A safety latch on a winch hook needs a spring that shuts it with at least 2 N at its tip, 25 mm from the pivot, and lets it open by 44.5 degrees. The spring sits round a boss on the pivot, 6.4 mm across at its foot and 5.6 mm high. The latch's cheek runs 6 mm above that foot.

From the pivot, with x toward the hook's back and y toward the rope, the back can be leaned on at (7.7, -8.8) mm. The shut latch's inner face is a flat 4.7 mm from the pivot, on the other side, 10 degrees off the y direction. It gets wet and is never greased. Production is 50,000 a year.

A torsion spring fits the boss and pushes both parts directly. Stainless 301 spring wire needs no plating.

The wire is 1 mm and the coil 8 mm in mean diameter, an easy ratio to wind. Its outside radius of 4.5 mm fits inside the latch's back. About 4.4 turns at 1.05 mm pitch stand 5.6 mm high, under the cheek.

The rate is roughly 79 N mm per radian. Wound on by 42 degrees when fitted, the spring gives 58 N mm, or 2.3 N at the tip. Fully open it gives about 120 N mm, which stresses the wire to some 1,300 MPa.

Opening the latch tightens the coil to a bore of about 6.8 mm, still free of the boss. One straight leg, 11 mm long, leans on the hook's back. The other, 12 mm long, lies along the latch.

The part in CadQuery (millimetres):

```python
"""Latch spring, drawn as fitted with the latch shut.

Coil it 42 degrees slacker than drawn: 1,546 degrees of wrap, 8.2 mm in mean diameter.
The origin is on the pivot's axis, 0.6 mm above the boss's foot, and z points away from the foot.
Turned by 21 degrees about z, from x toward y, the part lies in the brief's axes.
"""

import cadquery as cq

TORSION_WIRE, TORSION_R, TORSION_PITCH, TORSION_LEGS = 1, 4, 1.05, (11, 12)
TORSION_WRAP = 1588
TORSION_H = TORSION_PITCH * TORSION_WRAP / 360
TORSION_TIPS = [
    (TORSION_R, -TORSION_LEGS[0], 0),
    (
        cq.Location((0, 0, 0), (0, 0, 1), TORSION_WRAP)
        * cq.Location((TORSION_R, TORSION_LEGS[1], TORSION_H))
    ).toTuple()[0],
]

coil = cq.Wire.makeHelix(TORSION_PITCH, TORSION_H, TORSION_R).Edges()[0]
first = cq.Edge.makeLine(cq.Vector(*TORSION_TIPS[0]), coil.startPoint())
last = cq.Edge.makeLine(coil.endPoint(), cq.Vector(*TORSION_TIPS[1]))
path = cq.Wire.assembleEdges([first, coil, last])

result = (
    cq.Workplane("ZX", origin=TORSION_TIPS[0])
    .circle(TORSION_WIRE / 2)
    .sweep(path, isFrenet=True, transition="transformed")
)
```
